The metering pumps of a sealant machine push resin with plungers, four to a machine and 480 a year. The resin often carries abrasive filler.

Zero is the gland's top face, on the plunger's axis. The gland guides the plunger in a 20.1 mm bore down to 15 mm below zero. A rubber seal for a 20 mm rod follows, down to 20 mm. The cylinder's floor is 89 mm below zero. From above, a crosshead moves the plunger through 60 mm, and its underside comes down level with zero. An M8 screw through the crosshead reaches 13.5 mm into the plunger and has play sideways until it is tightened.

Pressure reaches 30 bar and speed 20 mm/s. The plunger must never leave its seal, and has to pass through it undamaged at assembly.

Filler scores a soft rod, and a scored rod leaks. The plunger is therefore 420 stainless, turned, induction hardened and ground to 20 mm where it runs in the seal.

Its length lies between two limits. At the top of the stroke it must reach past the seal: 60 + 20 = 80 mm. At the bottom it must miss the floor: 89 mm. At 87 mm it clears the floor by 2 mm and still stands 7 mm beyond the seal when drawn up.

The lower end tapers by 1 mm a side over 3 mm, which opens the seal's lip gently. With the plunger drawn up, 4 mm of full diameter remain below the seal.

The upper end is flat and has an M8 thread 17 mm deep. The gland can thus centre the plunger before its screw is tightened. At 30 bar the push is 314 mm² × 3 N/mm² = 942 N, only 3 MPa in the solid rod.

CAD program (OpenSCAD, mm):

```openscad
// Plunger.

$fn = 96;

PLUNGER_D = 20;
PLUNGER_L = 87;
END_THREAD = 17;

// Revolves [diameter, z] points about z.
module turn(profile) {
    rotate_extrude()
        polygon([for (p = profile) [p[0] / 2, p[1]]]);
}

turn([
    [8, 0],
    [PLUNGER_D, 0],
    [PLUNGER_D, 3 - PLUNGER_L],
    [PLUNGER_D - 2, -PLUNGER_L],
    [0, -PLUNGER_L],
    [0, -END_THREAD],
    [8, -END_THREAD]
]);
```
